In each pole of a breaker this hinged carrier holds the magnet's armature and, when that is pulled in through 20 degrees, knocks the trip bar round by at least 5 degrees; 300,000 a year are needed, for indoor use from −5 °C beside a heater near 105 °C. It turns on a 3 mm pin between steel yoke legs 17 mm apart, astride a heater 14 mm wide. From the pin, with the magnet closed, the armature's front face is 3.8 mm forward and 8.5 to 15.5 mm up; the trip bar's axis is 4.5 mm forward and 29.5 mm up, its finger ends 16.2 mm up with its front at 5.75 mm, and a return spring of 3.9 mm bore pushes forward from a seat 4.5 mm up.

Between heater and yoke there is 1.5 mm on each side. Ears of 0.8 mm sheet fit there with 0.4 mm to the heater and 0.3 mm to the yoke. Ordinary steel so close to both legs would lead flux past the armature and weaken its pull, so I use 304 stainless, which is practically non-magnetic.

It is stamped as a U with a tongue rising from its web. The armature is welded to the tongue, which is 11.6 mm wide and ends 18 mm above the pin, 1.8 mm past the finger's end. Pulled home, it moves the finger's face 1.95 mm at 11.5 mm from the bar's axis: 1.95 / 11.5 = 0.17 rad, or 9.7 degrees, against the 5 needed.

A half-sheared peg, 3.4 mm across, holds the spring. It is 5.7 mm above the pin when closed and 4.1 mm when open, so it stays near the spring's seat height. The pin holes are 3.15 mm, and the ears' rear corners are rounded.

The part in CadQuery (millimetres):

```python
"""Striker. The armature's non-magnetic carrier, about its pin; its top edge strikes the trip bar."""

import cadquery as cq

WIDTH = 107
PLAY = 0.15
MAGNET_T = 3
MAGNET_W = 23
POLE_Y = -46.7
POLE_Z = (19, 26)
ARMATURE = (-46.5, 10.5)
ARMATURE_T = 4
ARMATURE_PIN = (3, 23)
HINGE_T, HINGE_FACE, HINGE_PEG = 0.8, POLE_Y + ARMATURE_T - ARMATURE[0], (5.7, 3.4, 0.45)  # above the pin, diameter, height


def channel(half_width, back, ear, radius):
    """A block from the ears' ends forward to y = back, its two front corners rounded."""
    return (
        cq.Workplane("XY", origin=(0, -ear, 0))
        .box(2 * half_width, back + ear, 2 * ear, centered=(True, False, True))
        .edges("|Z and >Y")
        .fillet(radius)
    )


def spring_peg(body, face, thickness, z, diameter, height):
    """Half sheared toward -y from the sheet whose rear lies at face."""
    peg = cq.Workplane("XZ", origin=(0, face, z)).circle(diameter / 2).extrude(height)
    return body.union(peg).cut(peg.translate((0, thickness, 0)))


x, web, ear = MAGNET_W / 2 - MAGNET_T - 0.3 - HINGE_T / 2, HINGE_FACE + HINGE_T / 2, 2.9

striker = (
    channel(x + HINGE_T / 2, HINGE_FACE + HINGE_T, ear, 2 * HINGE_T)
    .cut(channel(x - HINGE_T / 2, HINGE_FACE, ear, HINGE_T))
    .edges("|X and <Y")
    .fillet(2)
)

plate = (
    cq.Workplane("XZ", origin=(0, web, 0))
    .rect(2 * 5.8, POLE_Z[1] + 2.5 - ARMATURE[1], centered=(True, False))
    .extrude(HINGE_T / 2, both=True)
    .edges("|Y and >Z")
    .fillet(0.75)
)
striker = spring_peg(striker.union(plate), HINGE_FACE, HINGE_T, *HINGE_PEG)

pin_hole = cq.Workplane("YZ").circle((ARMATURE_PIN[0] + PLAY) / 2).extrude(WIDTH / 2, both=True)
result = striker.cut(pin_hole)
```
